The spindle of our transfer switch must stop at its middle position, 0, although its drive would carry it through. Two plates, pinned to a 5 mm core between them, rock ±7.5° as one anchor. I need the plate.

Origin: spindle axis. The anchor's post stands at x 36, with a pressed-in bush 17.08 outside. The pins, 3 across, sit at 36, -14.5 and 33, 13.5.

Beside each plate turns a cam of radius 21. At 0 its notch faces the post and ends at ±66° in stop faces between radii 13.2 and 16.1. Away from 0 the rim lifts one arm, and the other must dip and catch its stop face 4° past 0. Centred, both arms clear radius 16.1 by at least 1.

The blow is about 1.7 kN, shared by both plates. A centring spring, 3.8 across and 10 long, lies along x at 36, -23, half in the plate. Nothing beyond x 49. 6,000 a year.

The plate is a rocker with two arms that reach round the cam, each ending in a sharp pallet. The pallets sit at ±62°, 4° before the stop faces, at radius 17.5. Centred, they clear the notch's crest by 1.4. When the rim lifts one by 3.5, the other dips to about radius 14, behind its stop face.

At that place the line from pallet to post is nearly square to the cam's radius. The blow therefore runs close past the post, on the side that draws the pallet in.

The pallet reaches into the notch, so it also bends. Its root is about 3.8 wide and 4.2 from the middle of the blow: with 850 N, 850 x 4.2 / (3 x 3.8² / 6) gives about 490 N/mm². I laser cut it from hardened spring steel strip, 3 thick, which also resists denting by the cam.

The tail has a window 10 x 6.4. Its ends push the spring, and the width lets the plate tilt round it. The shape is symmetrical but for tail and pin seats.

The model, in FreeCAD:

```python
"""Anchor plate. The stop at 0; one lies beside each cam. Away from 0 the rim lifts one pallet and so holds the other before a stop face, which
strikes it 4 degrees past 0. Only when the selector has come to rest does the spring centre the anchor and free both ways.
The origin lies on the axis of the anchor's post, at x 36 from the spindle's"""

import math
import FreeCAD as App
import Part
from FreeCAD import Vector

BOTH = (1, -1)
ANCHOR_X = 36
ANCHOR_HUB_D = 23
ANCHOR_BORE = 17
ANCHOR_T = 3
ANCHOR_ARM = [(25, 3), (24, 28, 8), (23.6, 48, 2), (17.9, 54.5, 1), (17.5, 62), (27.2, 57, 2), (31.5, 46, 8), (34.5, 30, 8), (42, 12)]  # radius and angle from the spindle; the sharp corner is the pallet, 1.4 clear of the crest
ANCHOR_TAIL = (16, 29.5)
ANCHOR_PIN = 3
ANCHOR_PIN_SEAT = 2.98
ANCHOR_PINS = [(0, -14.5), (-3, 13.5)]
ANCHOR_SPRING = {"wire": 0.35, "outer": 3.8, "active_coils": 10, "free_length": 13.5, "fitted_length": 10}  # 1.3 N either way
ANCHOR_SPRING_Y = -23
ANCHOR_WINDOW_W = 6.4


def disc(d, x=0, y=0):
    """A disc of the plate's thickness, with its seam towards -y."""
    cylinder = Part.makeCylinder(d / 2, ANCHOR_T)
    return cylinder.rotated(Vector(0, 0, 0), Vector(0, 0, 1), -90).translated(Vector(x, y, 0))


def outline(corners):
    """A polygon; a corner (x, y, r) is rounded."""
    points = [Vector(c[0], c[1], 0) for c in corners]
    bends = []  # where the outline reaches, rounds and leaves each corner
    for i, corner in enumerate(corners):
        p = points[i]
        if len(corner) < 3:
            bends.append((p, None, p))
            continue
        r = corner[2]
        a = (points[i - 1] - p).normalize()
        b = (points[(i + 1) % len(points)] - p).normalize()
        half = a.getAngle(b) / 2
        inward = (a + b).normalize()
        start = p + a * (r / math.tan(half))
        middle = p + inward * (r / math.sin(half) - r)
        end = p + b * (r / math.tan(half))
        bends.append((start, middle, end))
    edges = []
    for i, (start, middle, end) in enumerate(bends):
        edges.append(Part.LineSegment(bends[i - 1][2], start).toShape())
        if middle is not None:
            edges.append(Part.Arc(start, middle, end).toShape())
    return Part.Face(Part.Wire(edges))


def polar(radius, degrees, *rounding):
    """A corner for outline."""
    return (radius * math.cos(math.radians(degrees)), radius * math.sin(math.radians(degrees)), *rounding)


def anchor_blank(arms):
    """About the anchor's post: the eye, the tail and the seats of two pins."""
    up = Vector(0, 0, ANCHOR_T)
    x, y = ANCHOR_TAIL[0] / 2, -ANCHOR_TAIL[1]
    parts = [outline([(-x, y, 3), (x, y, 3), (x, 0), (-x, 0)]).extrude(up)]
    parts += [disc(3 * ANCHOR_PIN, *pin) for pin in ANCHOR_PINS[1:]]
    for s in arms:
        arm = outline([polar(r, s * a, *rounding) for r, a, *rounding in ANCHOR_ARM]).extrude(up)
        parts.append(arm.translated(Vector(-ANCHOR_X, 0, 0)))
    blank = disc(ANCHOR_HUB_D).multiFuse(parts).removeSplitter()
    return blank.cut([disc(ANCHOR_BORE)] + [disc(ANCHOR_PIN_SEAT, *pin) for pin in ANCHOR_PINS])


window_l = ANCHOR_SPRING["fitted_length"]
window = Part.makeBox(window_l, ANCHOR_WINDOW_W, ANCHOR_T + 2, Vector(-window_l / 2, ANCHOR_SPRING_Y - ANCHOR_WINDOW_W / 2, -1))
plate = anchor_blank(BOTH).cut(window)

result = plate
Part.show(result)
```
